We need a cap that hides the screw in the middle of a toy's small track wheel. The wheel's face rises in a cone and ends in a flat tip 7 mm across. In it is a round hole, 5.8 mm at the bottom and 6.0 mm at the mouth, 8.9 mm deep. A screw head 2.2 mm high sits on its floor.

The cap should finish the cone, stay in when the wheel spins or is knocked, and come out when somebody prises it to reach the screw. It is pushed in by hand, without glue. Two go on each robot, 100,000 a year.

A push fit in a tapering hole needs a soft piece, because a rigid plug would grip only at one depth. TPU does this and survives being prised out. It is injection moulded, parted under the head, and its barbs are stripped off the mould.

Three barbs of 6.45 mm diameter each squeeze about 0.5 mm in the hole. Between them the plug is 5.65 mm, which leaves room for the rubber to move. A core about 2.5 mm across makes the plug hollow, so it gives easily under a thumb.

The plug reaches 5.7 mm down. The screw head starts 6.7 mm down, so the cap seats before it touches. The head is 7 mm across to match the tip, 1.5 mm high, and narrows to carry the cone on. A shallow dimple marks its centre.

The model, in FreeCAD:

```python
"""Idler cap. A soft plug over an idler's screw. It tops off the cone, and has a dimple in its tip."""

import FreeCAD as App
import Part
from FreeCAD import Vector

BARB = 0.25  # how far a soft plug's barbs stand over its hole
WELL_D = 5.8
IDLER_CAP_D = 7
IDLER_CAP_H = 1.5


def barbs(hole, count=3, pitch=1.8):
    """The outside of a soft plug, as (radius, height) from its tip up to z = 0."""
    neck, crest = hole / 2 - 0.15, hole / 2 + BARB
    tooth = ((neck, -0.3), (crest, 0.3), (crest, 1.2), (neck, 1.4))
    return [(r, z - k * pitch) for k in range(count, 0, -1) for r, z in tooth] + [(neck, 0)]


def turned(profile):
    """A profile of (radius, height) revolved about the z axis."""
    points = [Vector(r, 0, z) for r, z in profile]
    face = Part.Face(Part.makePolygon(points + points[:1]))
    return face.revolve(Vector(0, 0, 0), Vector(0, 0, 1), 360)


plug, top = barbs(WELL_D + 0.15), IDLER_CAP_H
cap = turned((
    (0, 0), (1.2, 0), (1.3, plug[0][1]), *plug,
    (IDLER_CAP_D / 2, 0), (IDLER_CAP_D / 2 - 0.1, 0.6), (2.2, top),
    (1.2, top), (0.9, top - 0.3), (0, top - 0.3),
))

result = cap
Part.show(result)
```
